This is the upper half of a toy robot dog's torso, 200,000 a year, which closes over two drives, a circuit board and four legs. Measure from midway between the leg axles, x to the rear and z up; the axles lie 72 mm apart in the plane where the lower half meets this one. Both ends of each axle carry a 12 mm hub with a groove 8.8 mm across its bottom, 25.7 to 28.05 mm from the centre plane, and a leg may be pulled outward with 70 N; six 2.3 mm tapping screws come up at x −59, −7 and 57, y ±13, ±19 and ±13, z 8, 0 and 8; the board's top edge, 1.6 mm thick, starts at x 4 and ends at z 24.6; the head, with its wires, is screwed on from inside at x −41, y ±7.2, z 34.8; a soft tail with an 11.2 × 12.2 mm neck leaves at x 48.4. A plastic bandana lies under the head, 1.2 mm thick on top and let 0.8 mm into the sides; its lower edge rises from z 13 at x −63 to z 32 at x −21. The lower half's lips, 1.3 mm high and 1.08 mm in from the outside, stand up into this piece at both ends, beyond x ±62, and from x −1 to 9.

The piece must close the body and lock the legs in one move. It is moulded in ABS with mostly 2 mm walls and drawn upward from the seam, so everything inside points down and needs no slide.

Four forks, 1.8 mm thick and 16 mm wide, drop into the hub grooves. Each spans its hub's neck with a 9.3 mm arch, so the hub turns freely. A 70 N pull bears on about 15 mm² of fork, some 5 MPa, which ABS carries easily. Chamfers of 0.5 mm lead the forks in. Outside them, half-round bearings of 12.25 mm carry the hubs.

The board can't be seen as the shell comes down, so two keepers catch its edge in funnels that open 2.4 mm to each side and narrow to a 1.9 mm slot. Six 4.4 mm bosses take the screws. The flat deck carries the head and has a slot for its wires. The tail's hole is 0.08 mm under the neck's size, for a snug fit.

CAD program (FreeCAD, mm):

```python
"""Back."""

import math
import FreeCAD as App
import Part
from FreeCAD import Vector

WALL = 2.0
DRAFT, CORE_DRAFT = 0.7, 0.55  # on walls; on bosses and in bores
PRESS = 0.08
LIP_HEIGHT = 1.3
REBATE_INSET = 0.93
ROOT_INSET = 1.5  # bosses and ribs end inside the wall
BOSS_D, PILOT_D, PASS_D = 4.4, 1.8, 2.5  # for 2.3 mm tapping screws
BOARD_T, BOARD_PLAY = 1.6, 0.3
AXLE_X = 36
TORSO = ((-68, 11, -9, 0, 32, 2.4, 2.5), (-62, 25, -16, 0, 50, 2.8, 2.5), (-46, 30, -23, 0, 53, 3, 2.4),
         (-29, 28, -28, 0, 48, 3, 2.4), (-19, 25.5, -31, 0, 34, 3, 2.5), (-4, 23.5, -33, 0, 34, 3, 2.5),
         (16, 27, -31, 0, 39, 3, 2.7), (36, 30, -25, 0, 43, 2.8, 2.8), (57, 30, -19, 0, 33, 2.7, 2.5),
         (67, 19, -11, 0, 19, 2.4, 2.2))
PAD = ((31, 17, 17, 17), (29.5, 20, 19, 20.5), (27.5, 21.5, 20, 22), (25, 24, 20, 25), (14, 26, 20, 27))
PAD_Y = 30
TORSO_LIPS = ((-75, -62), (-1, 9), (62, 75))  # from x, to x
TORSO_SCREWS = ((-59, 13, 8), (-7, 19, 0), (57, 13, 8))  # x, y, level of the joint
NECK_X, NECK_Z = -41, 36
COLLAR_T = 1.2
COLLAR_RECESS = 0.8
COLLAR_EDGE = ((-72, 6), (-63, 13), (-55, 17.5), (-46, 22), (-38, 25.5), (-29, 29), (-21, 32), (-13, 35.5), (-10, 37))
DECK_Z = NECK_Z - COLLAR_T
NECK_SCREW_Y = 7.2
NECK_SLOT, NECK_SLOT_X = (18, 7.4), 1  # the wires' way
LEAD_RIB, LEAD_RIB_AT = (11, 1.2), (-24.5, 4.4, 30)  # the channel for the head's leads
TAIL_ROOT = (48.4, 0, 36.3)
TAIL_NECK = (5.6, 6.1)
TAIL_FLOOR = 28.9
BAY_ROOF = -18.8
BAY_WALL = 1.4
MAIN_BOARD, MAIN_BOARD_X = (36, 42), 4
MAIN_BOARD_Z = BAY_ROOF + BAY_WALL  # its lower edge
KEEPER_Y = 13.6
RIB = 1.2
KEEPER_GRIP, KEEPER_FUNNEL = 1.2, 2.4  # the funnel catches a board that leans 2.5 either way
HUB_D = 12
HUB_NECK_D = 8.8
FORK_Y, FORK_W, FORK_LEAD = (26, 27.8), 16, 0.5  # the back's forks in the hubs' grooves
RUNNING = 0.25  # play of moulded journals
SIDES = (-1, 1)  # left, right
X, Y, Z = Vector(1, 0, 0), Vector(0, 1, 0), Vector(0, 0, 1)
SLOPE = math.tan(math.radians(DRAFT))


def spline_row(rows, t):
    """The row at t on the smooth curve (a cubic B-spline) that has these rows as its cage."""
    knots, k = [0, 0, 0, *range(len(rows) - 2), *[len(rows) - 3] * 3], min(int(t), len(rows) - 4)
    near = list(rows[k:k + 4])
    for level in (1, 2, 3):
        for j in range(3, level - 1, -1):
            share = (t - knots[j + k]) / (knots[j + k + 4 - level] - knots[j + k])
            near[j] = [a + share * (b - a) for a, b in zip(near[j - 1], near[j])]
    return near[3]


def evenly(rows, strides, count):
    """So many rows at even steps along the given ones."""
    run = [0]
    for stride in strides:
        run.append(run[-1] + stride)
    spots, i = [], 0
    for k in range(count):
        s = run[-1] * k / count
        while run[i + 1] <= s:
            i += 1
        spots.append([a + (b - a) * (s - run[i]) / strides[i] for a, b in zip(rows[i], rows[i + 1])])
    return spots


def loop(points):
    curve = Part.BSplineCurve()
    curve.interpolate(Points=[Vector(*p) for p in points], PeriodicFlag=True,
                      Parameters=[float(k) for k in range(len(points) + 1)])
    return Part.Wire([curve.toShape()])


def section(count, x, y0, y1, z0, mid, z1, low, high):
    """A rounded outline across X, widest at mid; low and high say how full it is (2: an ellipse)."""
    fine = []
    for degree in range(361):
        across, up = math.sin(math.radians(degree)), -math.cos(math.radians(degree))
        power, depth = (high, z1 - mid) if up > 0 else (low, mid - z0)
        r = (abs(across) ** power + abs(up) ** power) ** (-1 / power)
        fine.append((x, (y0 + y1) / 2 + (y1 - y0) / 2 * r * across, mid + depth * r * up))
    return loop(evenly(fine, [math.dist(a, b) for a, b in zip(fine, fine[1:])], count))


def body(rows, inset=0.0, domed=(True, True), count=28):
    """A smooth solid along X in a cage of rows (x, y0, y1, z0, mid, z1, low, high); inset shrinks it by a wall."""
    last, cage = len(rows) - 1, []
    for k, row in enumerate(rows):
        before, after, row = rows[max(k - 1, 0)], rows[min(k + 1, last)], list(row)
        tip = (k == 0 and domed[0]) - (k == last and domed[1])
        for i, way in ((1, 1), (2, -1), (3, 1), (5, -1)):
            slope = abs(after[i] - before[i]) / (after[0] - before[0])
            row[i] += way * inset * (math.hypot(1, slope) - slope * abs(tip))
        row[0] += tip * inset
        cage.append(row)
    tips = [[r[0], *[(r[1] + r[2]) / 2] * 2, *[r[4]] * 3, *r[6:]] for r in (cage[0], cage[-1])]
    cage = tips[:1] * domed[0] + cage + tips[1:] * domed[1]
    start, end = 0.02 * domed[0], len(cage) - 3 - 0.02 * domed[1]
    fine = [spline_row(cage, start + (end - start) * k / 1000) for k in range(1001)]
    strides = [math.hypot(b[0] - a[0], max(abs(b[i] - a[i]) for i in (1, 2, 3, 5))) for a, b in zip(fine, fine[1:])]
    steps = 4 * len(cage)
    sections = [section(count, *row) for row in [*evenly(fine, strides, steps), fine[-1]]]
    return Part.makeLoft(sections, True, False, False, 8)


def symmetric(rows):
    return [(x, -half, half, z0, mid, z1, low, high) for x, half, z0, mid, z1, low, high in rows]


def slab(x=(-200, 200), y=(-200, 200), z=(-200, 200)):
    return Part.makeBox(x[1] - x[0], y[1] - y[0], z[1] - z[0], Vector(x[0], y[0], z[0]))


def pin(at, way, d, length, draft=0.0):
    """A round feature, d across at its start, that widens by the draft on its way."""
    if not draft:
        return Part.makeCylinder(d / 2, length, Vector(at), way)
    return Part.makeCone(d / 2, d / 2 + length * math.tan(math.radians(draft)), length, Vector(at), way)


def pad(at, size, length, draft):
    """An oblong feature of that size at its start, that widens by the draft on its way up."""
    wires = []
    for height, by in ((0, 0), (length, length * math.tan(math.radians(draft)))):
        a, b = size[0] / 2 + by, size[1] / 2 + by
        corners = [Vector(at) + Vector(x, y, height) for x, y in ((-a, -b), (a, -b), (a, b), (-a, b))]
        wires.append(Part.makePolygon(corners + corners[:1]))
    return Part.makeLoft(wires, True, True)


def bevel(at, length, size):
    """What a chamfer takes off an edge that runs along x through at."""
    width = size * 2 ** 0.5
    box = Part.makeBox(length, width, width, Vector(-length / 2, -width / 2, -width / 2))
    return box.rotated(Vector(0, 0, 0), X, 45).translated(Vector(at))


def past_ridge(at, way, reach=45):
    """All that lies beyond a face which looks along way and falls by the draft to both sides of the parting."""
    along = Z.cross(way)
    outline = ((-reach, -reach * SLOPE), (0, 0), (reach, -reach * SLOPE), (reach, 20), (-reach, 20))
    points = [at - along * reach + Z * up + way * out for up, out in outline]
    return Part.Face(Part.makePolygon(points + points[:1])).extrude(along * (2 * reach))


def lead_in(at, way, d, size):
    """The chamfer at the mouth of a hole."""
    return pin(Vector(at) - way * 0.01, way, d + 2 * size, size + 0.1, -45)


def pilot(at, way, depth, d=PILOT_D):
    """A cored hole that is d across a little way in."""
    return [pin(at, way, d + 0.06, depth, -CORE_DRAFT), lead_in(at, way, d + 0.06, 0.2)]


def inside(skin, features):
    """Bosses and ribs, cut off where they reach into the wall."""
    return [solid for feature in features for solid in feature.common(skin).Solids]


TORSO_JOINTS = [Vector(x, side * y, z) for x, y, z in TORSO_SCREWS for side in SIDES]
NECK_JOINTS = [Vector(NECK_X, side * NECK_SCREW_Y, DECK_Z) for side in SIDES]


def trunk(inset):
    return body(symmetric(TORSO), inset, count=36)


def torso(inset):
    """The trunk with its shoulder and hip pads."""
    half = [(y, along, -below, 0, above, 2, 2) for y, along, below, above in PAD]
    rows = [(-r[0], *r[1:]) for r in half] + half[::-1]
    rows = [(y - math.copysign(inset, y) * (abs(y) > 20), r - inset, z0 + inset, mid, z1 - inset, low, high) for y, r, z0, mid, z1, low, high in rows]
    pads = body(symmetric(rows), domed=(False, False), count=20).rotated(Vector(0, 0, 0), Z, 90)
    pads = pads.cut([past_ridge(Y * (side * (PAD_Y - inset)), Y * side) for side in SIDES])
    skin = trunk(inset).fuse([pads.translated(X * (end * AXLE_X)) for end in SIDES])
    return skin.Solids[0]


def collar_zone():
    """All that lies above the bandana's lower edge."""
    edge = [Vector(x, 0, z) for x, z in COLLAR_EDGE]
    curve = Part.BSplineCurve()
    curve.interpolate(edge)
    rest = Part.makePolygon([edge[-1], Vector(edge[-1].x, 0, 70), Vector(edge[0].x, 0, 70), edge[0]])
    face = Part.Face(Part.Wire([curve.toShape(), *rest.Edges]))
    return face.extrude(Y * 40).fuse(face.extrude(Y * -40))


def over_deck(level):
    return slab(x=(-80, -12), z=(level, 80))


def torso_lips(inset, height, more=0.0):
    return inside(trunk(inset), [slab(x=(x0 - more, x1 + more), z=(-0.5, height)) for x0, x1 in TORSO_LIPS])


def hub_bores():
    return [pin((end * AXLE_X, side * FORK_Y[1], 0), Y * side, HUB_D + RUNNING, 10) for end in SIDES for side in SIDES]


def neck_slot(x, z):
    length, width = NECK_SLOT
    slot = Part.makeBox(length, width, 12, Vector(x + NECK_SLOT_X - length / 2, -width / 2, z))
    upright = [e for e in slot.Edges if e.BoundBox.XLength < 0.1 and e.BoundBox.YLength < 0.1]
    return slot.makeFillet(2, upright)


def tail_neck(grow=0.0):
    a, b = [r + grow for r in TAIL_NECK]
    wires = []
    for z in (TAIL_FLOOR, TAIL_FLOOR + 14):
        centre = Vector(TAIL_ROOT[0], 0, z)
        wires.append(Part.Wire([Part.Ellipse(centre + Y * b, centre - X * a, centre).toShape()]))
    return Part.makeLoft(wires, True, True)


def keeper(side):
    """A fork over the main board's top edge, with a funnel for its mouth."""
    top, half = MAIN_BOARD_Z + MAIN_BOARD[1], (BOARD_T + BOARD_PLAY) / 2
    at = Vector(MAIN_BOARD_X + BOARD_T / 2, side * KEEPER_Y, top - KEEPER_GRIP - KEEPER_FUNNEL)
    fork = pad(at, (2 * (half + KEEPER_FUNNEL + 0.8), RIB), 16, DRAFT)
    flank = [(half + KEEPER_FUNNEL, 0), (half, KEEPER_FUNNEL), (half, top + BOARD_PLAY - at.z)]
    points = [at + Vector(x, -RIB, z) for x, z in flank + [(-x, z) for x, z in flank[::-1]]]
    return fork.cut(Part.Face(Part.makePolygon(points + points[:1])).extrude(Y * (2 * RIB)))


back = torso(0).common(slab(z=(0, 100)))
back = back.cut(over_deck(DECK_Z))
back = back.cut(collar_zone().cut(trunk(COLLAR_RECESS)))
back = back.cut(torso(WALL).cut(over_deck(DECK_Z - WALL)))
back = back.cut(torso_lips(REBATE_INSET, LIP_HEIGHT + 0.2, 0.3))

# Screw bosses, the board's keepers and the channel for the head's leads
bosses = [pin(at, Z, BOSS_D, DECK_Z - 1 - at.z, CORE_DRAFT) for at in TORSO_JOINTS]
x, y, z = LEAD_RIB_AT
channel = [pad((x, side * y, z), LEAD_RIB, DECK_Z - 1 - z, DRAFT) for side in SIDES]
back = back.fuse(inside(trunk(ROOT_INSET), [*bosses, *(keeper(side) for side in SIDES), *channel])).removeSplitter()

# The forks that drop into the hubs' grooves, so that no leg can be pulled off
forks = [pad((end * AXLE_X, side * (FORK_Y[0] + 4), 0), (FORK_W, 8), 34, CORE_DRAFT) for end in SIDES for side in SIDES]
back = back.fuse(inside(torso(ROOT_INSET), forks)).removeSplitter()
back = back.cut([pin((end * AXLE_X, -40, 0), Y, HUB_NECK_D + 2 * RUNNING, 80) for end in SIDES])
back = back.cut([bevel((end * AXLE_X, side * y, 0), length, FORK_LEAD) for end in SIDES for side in SIDES
                 for y, length in zip(FORK_Y, (FORK_W + 2, HUB_D + 2 * RUNNING))])
back = back.cut([cut for at in TORSO_JOINTS for cut in pilot(at, Z, 12)])

# The tail's hole, the neck's holes and the hubs' bearings
back = back.cut([tail_neck(-PRESS / 2), neck_slot(NECK_X, DECK_Z - 6), *hub_bores()])
back = back.cut([pin(at + Z, Z * -1, PASS_D, 4) for at in NECK_JOINTS])

result = back.removeSplitter()
Part.show(result)
```
